Design the lower half of the case of a plug-in mains power supply, 20,000 a year, which slides into its bay on this part. In mm, x runs from the middle, y back from the unit's front, z up from the underside; the rear end is y 238. A lid, 106 wide inside, has its roof's underside at z 40, skirts down to z 28 and M3 screws at y 140, z 33. The front plate's back is y 1; its flange lies on the floor from y 10.3, with M3 screws at x ±36, y 15.3, pulling 75 N together. A grille inside the rear takes M3 at y 231, z 13 and (through the lid too) 33. The board needs 4.2 standoffs at (45, 28), (-45, 80), (±45, 133), (±45, 228), and an M3 earth stud stands at (-45, 28). Fans 40 square, 15 long, corners R2.5, centre on z 20.5 at (30.6, 113.5) and (-30.6, 189). Their carrier's 3 mm screws enter at z 33: right wall y 103, left 178.5.

Everything hangs on this part and it must conduct to earth, so I make it a channel of 1 mm galvanised steel, DX51D, from a progressive die with the burrs inside. It is 105.7 wide, which leaves 0.15 a side under the lid.

The fans are 40 high and only 39 is clear, so each sinks 0.5 into the floor through a window 38.6 x 16. At the floor's top face the rounded frame is 38 wide, so it clears by 0.3 a side, and the window's edge stays 1.15 off the wall's bend.

The walls run forward past the floor to y 1.4, behind the front plate, and close the corner there. Screws whose heads lie under the lid's skirts or face the bay get countersinks, so their heads lie flush. The upper grille holes are plain 3.4, as those screws' heads sit in the lid. Two 4.2 holes take press-in nuts for the lid, since 1 mm holds only two turns of M3. At 75 N each front screw's head bears on about 5.1 x 0.5 mm of its countersink, so the sheet sees 37.5 / 2.55 = 15 MPa.

CAD program (CadQuery, mm):

```python
"""Base."""

import cadquery as cq

W = 108
L = 238
T, BEND_R = 1, 0.8  # all sheet, and its inside radius
SEAM_Y = 10.3  # front edge of cover and floor
NEST = 0.15  # play on each side between parts that go into each other
BASE_W = W - 2 * (T + NEST)
WALL_X = BASE_W / 2 - T  # the walls' inner faces
WALL_Y, WALL_LOW, WALL_TOP = 1.4, 2.5, 39  # the base's walls reach forward between the faceplate's flanges
FLOOR_WINDOW = (38.6, 16)  # the fans reach half a sheet into the floor too
M3 = 3
M3_CLEAR = 3.4
SINK_D, SINK_HOLE = 6, 4.6  # countersinks
CLINCH_HOLE = 4.2  # for the self-clinching M3 nuts
LIP_SCREWS = [(-36, 15.3), (36, 15.3)]
SIDE_SCREW = (140, 33)  # y, z
GRILLE_SCREWS = [(231, 33), (231, 13)]  # y, z
FAN_T = 15
FANS = [(30.6, 113.5), (-30.6, 189)]  # x, y
CARRIER_T = 1.6
PLATE_Y = [y - FAN_T / 2 - CARRIER_T for _, y in FANS]  # the plates' front faces; fans and leads lie behind them
LUG = (9.5, 4.2, 6)
LUG_Z = 33
LUG_Y = [y + CARRIER_T - LUG[2] / 2 for y in PLATE_Y]
STANDOFFS, STANDOFF_D = [(45, 28), (-45, 80), (45, 133), (-45, 133), (45, 228), (-45, 228)], 4.2
EARTH_AT = (-45, 28)


def countersink(body, plane, points):
    """The plane lies on the sheet's outer face and looks outward."""
    return (
        body.copyWorkplane(cq.Workplane(plane))
        .pushPoints(points)
        .cskHole(SINK_HOLE, SINK_D, 90, depth=T)
    )


def through_walls(points, diameter):
    """Cutter for holes through both walls, at y, z."""
    return cq.Workplane("YZ").pushPoints(points).circle(diameter / 2).extrude(W / 2, both=True)


x = (BASE_W - T) / 2
inside = (
    cq.Workplane("XY", origin=(0, SEAM_Y, T))
    .box(2 * WALL_X, L - SEAM_Y, WALL_TOP - T, centered=(True, False, False))
    .edges("|Y and <Z")
    .fillet(BEND_R)
)
base = (
    cq.Workplane("XY", origin=(0, SEAM_Y, 0))
    .box(BASE_W, L - SEAM_Y, WALL_TOP, centered=(True, False, False))
    .edges("|Y and <Z")
    .fillet(BEND_R + T)
    .cut(inside)
)
base = base.union(
    cq.Workplane("XY", origin=(0, WALL_Y, WALL_LOW))
    .pushPoints([(-x, 0), (x, 0)])
    .box(T, SEAM_Y - WALL_Y, WALL_TOP - WALL_LOW, centered=(True, False, False))
)

base = base.cut(cq.Workplane("XY").pushPoints(STANDOFFS).circle(STANDOFF_D / 2).extrude(T))
base = base.cut(cq.Workplane("XY").pushPoints([EARTH_AT]).circle(M3 / 2).extrude(T))
base = base.cut(
    cq.Workplane("XY").pushPoints(FANS).rect(*FLOOR_WINDOW).extrude(T).edges("|Z").fillet(T / 2)
)

underside = cq.Plane(origin=(0, 0, 0), xDir=(1, 0, 0), normal=(0, 0, -1))
base = countersink(base, underside, [(sx, -sy) for sx, sy in LIP_SCREWS])
for side, lug_y in zip((1, -1), LUG_Y):
    wall = cq.Plane(origin=(side * BASE_W / 2, 0, 0), xDir=(0, side, 0), normal=(side, 0, 0))
    base = countersink(base, wall, [(side * y, z) for y, z in (GRILLE_SCREWS[1], (lug_y, LUG_Z))])

base = base.cut(through_walls([GRILLE_SCREWS[0]], M3_CLEAR))
base = base.cut(through_walls([SIDE_SCREW], CLINCH_HOLE))

result = base
```
